Each joint of a steel crawler chain turns on a pin. With 84 in a machine, 8,400 are needed a year.

From the chain's middle plane, the same on both sides:
- The outer cheeks of two links, from 29 to 39 mm, with 20.00 mm bores. The pin must hold them together and not turn in them.
- Between them, the next section's bushing: 20.2 mm bore before it is pressed into its own two links with 0.08 of interference, reaching to 28.7. It swings about 31 degrees on the pin at each wheel, with grease put in once at assembly.
- The chain passes through a frame opening that leaves 44 mm.
- Pull: 13.4 kN in normal work, 27.4 kN when a stone is caught.
- Sand and water get in.

The quantity asks for the simplest shape, and the two fits allow it: one plain diameter of 20.06 serves both. It presses into the links with 0.06 of interference and turns in the bushing with 0.14 of play, or about 0.11 where the bushing's own links squeeze it. With no step, the pin can be ground centreless.

It is 80 long, so each end stands 1 mm proud of the links and clears the frame by 4. A 1 mm chamfer starts it in the bore.

At 27.4 kN two sections share the shear: 27,400 / (2 x 316) = 43 MPa. On the bushing the pressure is 27,400 / (20 x 57.4) = 24 MPa. Bending asks the most. With the load spread along the bushing and the pin held at the middle of each cheek, the lever is 34 - 57.4 / 4 = 19.65 mm, and the stress 13,700 x 19.65 / 792 = 340 MPa. Quenched and tempered 42CrMo4 of this size yields at about 750, 2.2 times as much. Strength is enough; wear is what ends its life. So it is turned from 42CrMo4 in that state and induction hardened, which gives a hard skin over a tough core. Wear with sand in the joint remains to be tested.

The model, in FreeCAD:

```python
"""Track pin."""

import FreeCAD as App
import Part
from FreeCAD import Vector

PIN_D = 20
PIN_PRESS = 0.06
PIN_L = 80

pin = Part.makeCylinder((PIN_D + PIN_PRESS) / 2, PIN_L, Vector(0, 0, -PIN_L / 2))
end_edges = [e for e in pin.Edges if isinstance(e.Curve, Part.Circle)]

result = pin.makeChamfer(1, end_edges)
Part.show(result)
```
